Please design the stand of a clear kitchen turntable, 200,000 a year. Heights are from the shelf, radii from the axis.

- Six 5 mm steel balls roll on it at r 88, centres at 14.0. They bring down 32 N, or 145 N on one ball when someone leans on the rim.
- A ring spacing the balls spans r 82 to 94, from 12.56 up, and floats about 0.9 mm sideways.
- The tray's underside is at 16.0. Rings hang from it to 13.8 at r 77 and r 99, a boss to 14.8 within r 5.3, and a skirt to 12.5 from r 109.4 outwards.
- A 6 mm pivot pin passes through the centre and may pull up with 25 N. Its 9 mm washer, fixed from below with a tool as wide, has its top at 9.2 and needs 0.6 mm of play.

The whole product weighs 3.5 N and mustn't tip under 10 N at r 115. It is hand washed at 50 °C, may hold 5 ml of water, and should keep crumbs from the balls.

Clear, washable and needed by the hundred thousand: I injection mould it in copolyester, gated at the centre. A drill then removes the gate and opens the bore to 6.3 mm.

The deck is 2.5 mm thick with its top at 12.3, so its underside at 9.8 gives the washer its 0.6 mm. A groove 0.8 mm deep puts the balls at their height; leaning may dent it, which needs a test. The foot ring stands right under them, so the load doesn't bend the deck. Its outer edge at r 88.7 resists 3.5 × 88.7 / 26.3 = 12 N at the rim.

Two kerbs, 2.3 mm high, keep crumbs out and stand 1.2 mm off the floating ring. Twelve gaps through each let water out, leaving about 1.2 ml in the groove.

Four 1.2 mm webs tie a hollow hub to the foot. The hub's 11 mm mouth admits washer and tool. Webs and hub end 0.5 mm above the shelf, except the webs' last 2 mm at the ring.

CAD program (FreeCAD, mm):

```python
"""Base."""

from math import asin, cos, pi, radians, sin, tan

import FreeCAD as App
import Part
from FreeCAD import Vector

BALL_D = 5
TRACK_R = 88
GROOVE_R = 0.6 * BALL_D  # section of both races
BASE_GROOVE = 0.8
RETAINER_W = 12
BASE_R, BASE_T, DECK_Z = 103, 2.5, 12.3
UNDER_Z = DECK_Z - BASE_T
KERB_T, KERB_H, KERB_PLAY = 1.5, 2.3, 1.2  # a low wall on each side of the retainer
DRAINS, DRAIN_W = 12, 4  # gaps through both kerbs, down to the flat deck, let water out
FOOT_T = 1.4  # the foot ring stands right under the balls
WEBS, WEB_T, WEB_PHASE = 4, 1.2, 45
WEB_CORNER_R = 1  # small, so that the race doesn't sink over the webs' ends
WEB_LIFT = 0.5  # webs and hub stay off the shelf
HUB_BORE = 11  # the webs stop at a hub that admits washer and setting anvil
DRAFT, ROOT_R = 1, 0.7  # of all ribs
CORNER_R = 1.5
SHANK_D = 6
PIVOT_D = SHANK_D + 0.3  # bore of tray and base

ORIGIN, UP = Vector(0, 0, 0), Vector(0, 0, 1)


def rib(x, z, thick, height):
    """Corners of a drafted rib that rises from z at x, from its outer to its inner root."""
    tip = thick / 2 - height * tan(radians(DRAFT))
    return [(x + thick / 2, z), (x + tip, z + height), (x - tip, z + height), (x - thick / 2, z)]


def corners_at(solid, height, r_from, r_to):
    """The circular edges of a turned solid at one height, between two radii."""
    return [
        e for e in solid.Edges
        if isinstance(e.Curve, Part.Circle)
        and abs(e.Curve.Center.z - height) < 0.01
        and r_from < e.Curve.Radius < r_to
    ]


def polar(r, angle, z=0):
    """Point at a radius and an angle in radians."""
    return Vector(r * cos(angle), r * sin(angle), z)


def arc(centre, r, start, end):
    """Arc from one angle to another, either way round."""
    return Part.Arc(*[centre + polar(r, a) for a in (start, (start + end) / 2, end)])


inner, outer = (TRACK_R + side * (RETAINER_W / 2 + KERB_PLAY + KERB_T / 2) for side in (-1, 1))
hub_r, foot_in, foot_out = HUB_BORE / 2, TRACK_R - FOOT_T / 2, TRACK_R + FOOT_T / 2
lean = UNDER_Z * tan(radians(DRAFT))

# Deck on a plinth with a hollow hub, and the channel for the retainer
section = [
    (0, UNDER_Z), (hub_r - lean, UNDER_Z), (hub_r, 0), (foot_out, 0), (foot_out + lean, UNDER_Z),
    (BASE_R, UNDER_Z), (BASE_R, DECK_Z),
    *rib(outer, DECK_Z, KERB_T, KERB_H),
    *rib(inner, DECK_Z, KERB_T, KERB_H),
    (0, DECK_Z), (0, UNDER_Z),
]
base = Part.Face(Part.makePolygon([Vector(x, 0, z) for x, z in section])).revolve(ORIGIN, UP, 360)
base = base.makeFillet(CORNER_R, corners_at(base, DECK_Z, outer + KERB_T, BASE_R + 1))
base = base.makeFillet(KERB_T / 4, corners_at(base, DECK_Z + KERB_H, 1, BASE_R))
for z in (UNDER_Z, DECK_Z):
    base = base.makeFillet(ROOT_R, corners_at(base, z, 1, outer + KERB_T))
# Lower race
base = base.cut(Part.makeTorus(TRACK_R, GROOVE_R, Vector(0, 0, DECK_Z - BASE_GROOVE + GROOVE_R)))

# Drain gaps
drain_l = outer - inner + 3 * KERB_T
drain_top = DRAIN_W / 2 + KERB_H * tan(radians(DRAFT))
drain_section = [
    (-DRAIN_W / 2, DECK_Z), (DRAIN_W / 2, DECK_Z),
    (drain_top, DECK_Z + KERB_H), (-drain_top, DECK_Z + KERB_H),
    (-DRAIN_W / 2, DECK_Z),
]
drain = Part.Face(
    Part.makePolygon([Vector(TRACK_R - drain_l / 2, y, z) for y, z in drain_section])
).extrude(Vector(drain_l, 0, 0))
for i in range(DRAINS):
    base = base.cut(drain.rotated(ORIGIN, UP, i * 360 / DRAINS))
base = base.removeSplitter()


def pocket_section(z, inset):
    """Outline of a pocket between two webs at height z, its walls moved inwards by inset."""
    corner_r = WEB_CORNER_R - inset
    hub_out = hub_r + WEB_T
    # Radii and angles at which the corners' centres lie
    r_out, r_in = foot_in - WEB_CORNER_R, hub_out + WEB_CORNER_R
    a_out, a_in = (asin((WEB_T / 2 + WEB_CORNER_R) / r) for r in (r_out, r_in))
    outside = [
        arc(polar(r_out, a_out, z), corner_r, -pi / 2, a_out),
        arc(Vector(0, 0, z), foot_in - inset, a_out, pi / 2 - a_out),
        arc(polar(r_out, pi / 2 - a_out, z), corner_r, pi / 2 - a_out, pi),
    ]
    inside = [
        arc(polar(r_in, pi / 2 - a_in, z), corner_r, pi, 3 * pi / 2 - a_in),
        arc(Vector(0, 0, z), hub_out + inset, pi / 2 - a_in, a_in),
        arc(polar(r_in, a_in, z), corner_r, pi + a_in, 3 * pi / 2),
    ]
    curves = [
        *outside,
        Part.LineSegment(outside[-1].EndPoint, inside[0].StartPoint),
        *inside,
        Part.LineSegment(inside[-1].EndPoint, outside[0].StartPoint),
    ]
    return Part.Wire([c.toShape() for c in curves])


# Pockets leave the hub, the radial webs and the foot ring standing
pocket = Part.makeLoft([pocket_section(0, 0), pocket_section(UNDER_Z, lean)], True, True)
pocket = pocket.makeFillet(ROOT_R, [e for e in pocket.Edges if e.BoundBox.ZMin > UNDER_Z - 0.01])
for i in range(WEBS):
    base = base.cut(pocket.rotated(ORIGIN, UP, WEB_PHASE + i * 360 / WEBS))

base = base.cut(Part.makeCylinder(foot_in - 2 * WEB_CORNER_R, WEB_LIFT))
base = base.cut(Part.makeCylinder(PIVOT_D / 2, DECK_Z))

result = base.removeSplitter()
Part.show(result)
```
